- Where a cable leaves a potting cup, liquid polyurethane would run out beside it. Close that gap until the resin has set, and afterwards protect the cable where it leaves.
- Cable: 4.5 mm round, polyurethane jacket.
- Cup wall: 1.2 mm thick, with a notch open at the edge. The notch is 7.0 mm deep, 7.5 mm wide at its closed end and 7.75 mm at its open end.
- The cable's axis lies 3.2 mm from the closed end.
- Inside the cup, 1.5 mm is free beside the wall.
- It goes in by hand, from the notch's open side, already on the cable.
- The finished joint lives in pool water. 30,000 a year.

TPU is soft enough to seal by squeeze, and polyurethane resin bonds to it, so the dam becomes part of the finished seal. It must be a polyether grade, because polyester TPU slowly breaks down in water. It is injection moulded along the bore.

- **Bore:** 4.4 mm on a 4.5 mm cable, a light grip that still slides on by hand.
- **Body:** 7.7 mm wide at the closed end and 8.0 mm at the open end, about 0.2 mm over the notch all the way. The taper follows the notch, so it starts easily and tightens only as it goes home.
- **Flange:** 10.5 mm wide and 1.2 mm thick, on the inside of the wall. The resin presses it against the wall, and it overlaps the notch by about 1.5 mm on each side.
- **Length:** the body runs through the wall and 1 mm beyond, so the cable does not bend over the wall's edge.

CAD program (OpenSCAD, mm):

```openscad
// Cable grommet. Tight on the cable and in its notch, it dams the resin, which bonds to it.

$fn = 96;

SWITCH_Z = 166;
POTTING = 7.5;
BAY_WALL = 1.2;
CABLE_D = 4.5;
CABLE_END = [13, 42, 162];
GROMMET_W = 7.5;
GROMMET_Z = SWITCH_Z - 0.8;
eps = 0.01;

// The outline (y, z) extruded from x0 to x1.
module across(profile, x0, x1) {
    translate([x0, 0, 0])
        rotate([90, 0, 90])
            linear_extrude(x1 - x0)
                polygon(profile);
}

module rod(d, x0, x1) {
    translate([x0, 0, 0])
        rotate([0, 90, 0])
            cylinder(d = d, h = x1 - x0);
}

// x runs outward from the inner face of the cup's wall, z from the cable's axis toward the notch's closed end.
module grommet_block() {
    top = GROMMET_Z - CABLE_END[2];
    foot = SWITCH_Z - POTTING - 0.3 - CABLE_END[2];

    across([
        [-GROMMET_W / 2 - 0.25, foot],
        [GROMMET_W / 2 + 0.25, foot],
        [GROMMET_W / 2 + 0.1, top + 0.1],
        [-GROMMET_W / 2 - 0.1, top + 0.1]
    ], -eps, BAY_WALL + 1);
    across([
        [-GROMMET_W / 2 - 1.5, foot],
        [GROMMET_W / 2 + 1.5, foot],
        [GROMMET_W / 2 + 1.5, top + 0.1],
        [-GROMMET_W / 2 - 1.5, top + 0.1]
    ], -1.2, 0);
}

difference() {
    grommet_block();
    rod(CABLE_D - 0.1, -2, 4);
}
```
